This panel finishes the right wall of an outdoor car charger round its socket and shelters the socket's flap from 20 J knocks, from -30 to 50 °C. From the socket's axis and the wall's skin, it fills a recess 2.5 mm deep, from 152 mm below to 61 mm above and 75 mm rearward; in front it continues the housing's rim, some 15 mm farther out, from 38 mm forward to the front cover's seam at 59 mm. From 84 mm below the axis both lines curve rearward, to 26° from upright. A socket nose 79 mm across, a release button's sleeve 26.6 mm wide that reaches 52.8 mm above the axis, and four 9 mm posts, 31 mm to each side and 37 mm up and down, pass through it at a bezel that clamps it within 47.5 mm above and below the axis. The base has 4.4 mm holes 138 mm below, 15 and 58 mm rearward. The flap reaches 37.4 mm forward, 59.5 mm rearward, 51.4 mm down and 53.9 mm up, with a brow to 56.6 mm over the release button. Its face is 15 mm out; its heel swings at 10.7 mm radius about an upright pin 50 mm rearward and 9 mm out. Its latch, 36 mm tall, has its front 47.5 mm forward and swings 3.2 mm farther. Make 20,000 a year.

The flap's edges need shelter from knocks. The panel therefore carries a frame about 3.5 mm thick that stands at least 15.3 mm out, just past the flap's 15 mm. Flame-rated polycarbonate is tough in frost and suits a housing for mains parts.

The skin is 2.5 mm thick and fills the recess flush. At the front it steps out to carry on the rim.

The opened flap's heel dips about 1.2 mm below the skin, so a slot is cut right through there. The latch's pocket reaches 3.8 mm past the latch at its mouth, because the latch's leg swings 3.2 mm forward.

The bezel clamps the upper part, but the panel runs over 100 mm below it. Two 4 mm pegs near the bottom hold that end. They project 7 mm from the back, enough to pass through the base and take clips inside.

The part is injection moulded. The core forms the back and the inside of the rim, and the gate is on the edge toward the wall.

CAD program (CadQuery, mm):

```python
"""Side panel: X rearward from the socket's axis, Y up, Z out from the skin.

The housing's shapes are drawn with X to the right, Y up and Z out from the building's wall, then moved.
"""

from math import radians, sqrt, tan
import cadquery as cq

WIDTH = 330
DEPTH = 170
WALL, DRAFT, RIB_DRAFT = 3, 1, 0.6
SWEEP_ANGLE, KNEE, KNEE_R = 26, 187, 120  # the front sweeps back toward the foot
SEAM, SHELF, WAIST = 28, 49, 120  # seam and back of the rim lie so far behind the front; the outline is full size at Z = WAIST
TUB_HALF = 147.5  # at the wall
COVE = 3
SOCKET_Y, SOCKET_Z = 299, 83
SIDE_INNER, SIDE_LOW, SIDE_HIGH = 100, 120, 380  # the stretch of the housing's side that holds the panel
PANEL_LOW, PANEL_HIGH, PANEL_REAR, PANEL_T, SEAT = -152, 61, 75, 2.5, -4.5
PEGS, PEG_D = [(15, -138), (58, -138)], 4
FRAME_FRONT, FRAME_REAR, FRAME_LOW, FRAME_HIGH, FRAME_T, BROW_R, BROW = -38, 64, -52, 54.5, 3.6, 40, 2.7
NOSE_R = 39.5
SOCKET_SCREWS = [(x, y) for x in (-31, 31) for y in (-37, 37)]
POST_D = 9
RELEASE_Y = 46
HINGE_X = 50
FLAP_REAR = 59.5
LATCH_H = 36
LATCH_FRONT = -47.5
LEAN = tan(radians(DRAFT))
SIDE = cq.Location((TUB_HALF + SOCKET_Z * LEAN, SOCKET_Y, SOCKET_Z), (0, 1, 0), 90 + DRAFT)  # the socket side on the housing


def pad(outline, start, end, draft=DRAFT):
    """A sketch at Z = start, extruded to Z = end and narrowing by its draft."""
    body = cq.Workplane("XY").placeSketch(outline).extrude(abs(end - start), taper=draft)
    if end < start:
        body = body.mirror("XY")
    return body.translate((0, 0, start))


def span(x0, x1, y0, y1, r=0):
    """A rectangle between limits, with corners of radius r."""
    sketch = cq.Sketch().push([((x0 + x1) / 2, (y0 + y1) / 2)]).rect(x1 - x0, y1 - y0).reset()
    return sketch.vertices().fillet(r).reset() if r else sketch


def rounds(places, d, start, end, draft=RIB_DRAFT):
    """Round bosses."""
    return pad(cq.Sketch().push(places).circle(d / 2).reset(), start, end, draft)


def on_panel(body):
    """A body of the housing, seen from the socket side."""
    return cq.Workplane(obj=body.val().moved(SIDE.inverse))


def behind(depth):
    """All that lies more than depth behind the swept front face."""
    knee = KNEE + depth * tan(radians(SWEEP_ANGLE / 2))
    high = DEPTH - depth
    low = high - (knee - 100) * tan(radians(SWEEP_ANGLE))
    return (
        cq.Workplane("YZ")
        .polyline([(100, -80), (400, -80), (400, high), (knee, high), (100, low)])
        .close()
        .extrude(WIDTH)
        .edges(cq.selectors.NearestToPointSelector((WIDTH / 2, knee, high)))
        .fillet(KNEE_R - depth)
    )


def side_prism(half, lean, end):
    """The housing's side up to Z = end, half wide at Z = 0 and widening by lean."""
    return (
        cq.Workplane("XZ", origin=(0, SIDE_HIGH, 0))
        .polyline([(SIDE_INNER, 0), (half, 0), (half + end * lean, end), (SIDE_INNER, end)])
        .close()
        .extrude(SIDE_HIGH - SIDE_LOW)
    )


def rim_prism(inset):
    lean = tan(radians(RIB_DRAFT))
    return side_prism(WIDTH / 2 - inset - WAIST * lean, lean, DEPTH)


def base_body(inset):
    """Tub and rim as one solid, inset from the outer skin and open to the front."""
    rim = (
        rim_prism(inset)
        .cut(behind(SHELF - inset))
        .edges()
        .filter(
            lambda e: e.Center().x > TUB_HALF + 5
            and max(e.startPoint().z, e.endPoint().z) < DEPTH - 1
        )
        .fillet(5 - inset)
    )
    body = side_prism(TUB_HALF - inset, LEAN, DEPTH - SHELF + inset + 1).union(rim)
    if inset < WALL / 2:  # the outer skin blends from the tub into the rim
        body = body.edges(
            cq.selectors.BoxSelector(
                (TUB_HALF - 2, SIDE_LOW + 1, 50), (TUB_HALF + 4.5, SIDE_HIGH - 1, 130)
            )
        ).fillet(COVE + inset)
    return body


def panel_room(gap, floor):
    """The side panel's share of the housing."""
    outline = span(-100, PANEL_REAR + 2.5 * gap, PANEL_LOW - gap, PANEL_HIGH + gap, 5)
    return pad(outline, 20, floor, RIB_DRAFT)


def socket_window(gap):
    """Outline of the socket's nose and of the release button's sleeve."""
    r, half, top = NOSE_R + gap, 13.3 + gap, RELEASE_Y + 6.8 + gap
    foot = sqrt(r ** 2 - half ** 2)
    return (
        cq.Sketch()
        .segment((half, foot), (half, top))
        .segment((-half, top))
        .segment((-half, foot))
        .arc((0, -r), (half, foot))
        .assemble()
        .vertices(">Y")
        .fillet(2)
        .reset()
    )


def flap_outline(grow, front, rear, r):
    """The flap's opening, with its brow over the release button."""
    low, high = FRAME_LOW - grow, FRAME_HIGH + grow
    half = sqrt((BROW_R + grow) ** 2 - (BROW_R + grow - BROW) ** 2)
    return (
        cq.Sketch()
        .segment((front, low), (rear, low))
        .segment((rear, high))
        .segment((half, high))
        .arc((0, high + BROW), (-half, high))
        .segment((front, high))
        .close()
        .assemble()
        .vertices("<X or >X")
        .fillet(r)
        .reset()
    )


def latch_pocket():
    return pad(span(LATCH_FRONT - 3.8, FRAME_FRONT + 5, -LATCH_H / 2 - 1, LATCH_H / 2 + 1, 2), 17, 0)


def make_side_panel():
    frame = (
        pad(flap_outline(FRAME_T, FRAME_FRONT - 14, FRAME_REAR + FRAME_T, 6), -1, 20)
        .intersect(on_panel(rim_prism(0)))
        .faces(">Z")
        .edges()
        .fillet(1)
    )
    # the flap's heel swings through here
    heel = span(HINGE_X - 3, FLAP_REAR + 3, FRAME_LOW + 0.3, FRAME_HIGH - 0.3)
    return (
        on_panel(base_body(0))
        .intersect(panel_room(0, -PANEL_T))
        .union(frame)
        .cut(on_panel(base_body(WALL)))
        .intersect(on_panel(behind(SEAM)))
        .cut(pad(flap_outline(0, FRAME_FRONT, FRAME_REAR, 4), 17, 0, RIB_DRAFT))
        .cut(latch_pocket())
        .cut(pad(socket_window(0.4), 1, -PANEL_T - 1))
        .cut(pad(heel, 1, -PANEL_T - 1))
        .cut(rounds(SOCKET_SCREWS, POST_D + 0.6, 1, -PANEL_T, DRAFT))
        .union(rounds(PEGS, PEG_D, -PANEL_T, SEAT - 5, 0))
    )


result = make_side_panel()
```
